One ring must move all three jaws of a welding chuck together and keep them tight when the hand lets go. 400 a year.

Heights are from the table face, radii from the axis.

- It turns on a hub of 115.85 mm diameter, inside a skirt of 185 mm. It rests on a ring whose top is at 3.42, out to radius 65. The roof above is at 21.7.
- Three slides, 120° apart, hang teeth into it: 9 mm pitch, 4.3 mm thick, 12 mm wide, from 21.6 down to 18.1, curved to a 75 mm radius. Each slide travels 55 mm; at the outer end its innermost tooth is at radius 77 to 83.
- Two opposite hand levers, 22 mm wide with round ends, start at radius 67. Their tops are at 7.35, and M4 screws come up through them at radii 74 and 86.

The levers bring 40 N m; each jaw returns about 1 kN. Grit gets in.

A spiral rib of 9 mm pitch moves the slides 9 mm a turn, so 55 mm takes 6.1 turns. At 75 mm radius it climbs only 1.1°, far under the friction angle, so the jaws stay tight.

The rib makes three turns, from 61.5 to 88.5 mm radius. It is 4.1 mm wide and leaves 4.9 mm gaps. The 0.6 mm of play lets teeth of one curvature pass a spiral whose radius keeps changing. With the jaws fully open, one tooth of each slide does the closing; that is the price of a ring this small.

C45 is turned from a laser-cut ring, the spiral is milled, then the rib is hardened against grit and the ring is ground.

Under the rib the disc is 14.4 mm thick. The levers sit in slots 3.85 mm deep and 22.2 wide, whose walls take the torque, so the screws only hold them up. Their holes end about 2 mm below the rib's floor.

The model, in build123d:

```python
"""Scroll."""

from functools import cache
from math import cos, radians, sin
from build123d import *

Z = Vector(0, 0, 1)
PITCH = {3: 0.5, 4: 0.7, 5: 0.8, 6: 1.0, 8: 1.25, 12: 1.75}
FLAT = 6.35
LEVER_ANGLES = (-11, 169)
TEE_Z = 18
SCROLL_HUB = 116
SCROLL_D = 184
SCROLL_Z = 3.5
RIB_TOP = 21.5
SCROLL_PITCH = 9
RIB_W = 4.1
RIB_START = 61.5
RIB_SIXTHS = 18
LEVER_FROM = 67
LEVER_W = 22
LEVER_Z = 1
LEVER_HOLES = (74, 86)


def polar(r, angle):
    return r * cos(radians(angle)), r * sin(radians(angle))


def at(origin, up=Z, across=None):
    """A place whose z points along up."""
    return Plane(origin, x_dir=across, z_dir=up).location


def outline(points, plane=Plane.XY, corner=fillet):
    """A polygon; a third number rounds (or chamfers) that corner."""
    with BuildSketch() as sketch:
        with BuildLine():
            Polyline(*[p[:2] for p in points], close=True)
        make_face()
        for p in points:
            if len(p) > 2:
                corner(sketch.vertices().sort_by_distance((p[0], p[1], 0))[0], p[2])
    face = sketch.sketch.face()
    return plane * (face if face.normal_at().Z > 0 else -face)


def half(points):
    """The half section (radius, height, chamfer) of a round piece."""
    return outline(points, Plane.XZ, chamfer)


def rod(start, way, d, length, mode=Mode.ADD):
    with Locations(at(start, way)):
        Cylinder(d / 2, length, align=(Align.CENTER, Align.CENTER, Align.MIN), mode=mode)


def hole(mouth, way, d, depth):
    rod(mouth, way, d, depth, Mode.SUBTRACT)


def blind_thread(mouth, way, d, depth):
    hole(mouth, way, d, depth)
    hole(mouth, way, round(d - PITCH[d] + 0.01, 1), depth + 2 * PITCH[d])


def keyseat(middle, out, along, length, width, depth=10):
    """A round-ended slot whose floor lies at middle."""
    with BuildSketch(Plane(middle, x_dir=along, z_dir=out)) as slot:
        SlotOverall(length, width)
    extrude(slot.sketch, depth, mode=Mode.SUBTRACT)


def rib_radius(angle):
    """How far out the middle of the scroll's rib lies after that many degrees."""
    return RIB_START + SCROLL_PITCH * angle / 360


@cache
def scroll_blank():
    with BuildPart() as blank:
        revolve(half([(SCROLL_HUB / 2, SCROLL_Z, 0.5), (SCROLL_D / 2, SCROLL_Z, 0.5), (SCROLL_D / 2, RIB_TOP), (SCROLL_HUB / 2, RIB_TOP)]), Axis.Z)
    return blank.part


@cache
def make_scroll():
    flank = lambda a, s: polar(rib_radius(a) + s * RIB_W / 2, a)
    edges = [Edge.make_three_point_arc(*[flank(60 * k + a, s) for a in (0, 30, 60)]) for k in range(RIB_SIXTHS) for s in (-1, 1)]
    for a, s in ((0, -1), (60 * RIB_SIXTHS, 1)):  # round ends
        edges.append(Edge.make_three_point_arc(flank(a, -1), Vector(flank(a, 0)) + Vector(polar(RIB_W / 2, a + 90 * s)), flank(a, 1)))
    with BuildPart() as scroll:
        add(scroll_blank())
        with BuildSketch(Plane.XY.offset(TEE_Z - 0.1)):
            Circle(SCROLL_D)
            add(Face(Wire(edges)), mode=Mode.SUBTRACT)
        extrude(amount=RIB_TOP, mode=Mode.SUBTRACT)
        for a in LEVER_ANGLES:
            keyseat((*polar(LEVER_FROM + 30 - 0.1, a), LEVER_Z + FLAT), -Z, polar(1, a), 60, LEVER_W + 0.2)
            for r in LEVER_HOLES:
                blind_thread((*polar(r, a), LEVER_Z + FLAT), Z, 4, 6.8)
    return scroll.part


result = make_scroll()
```
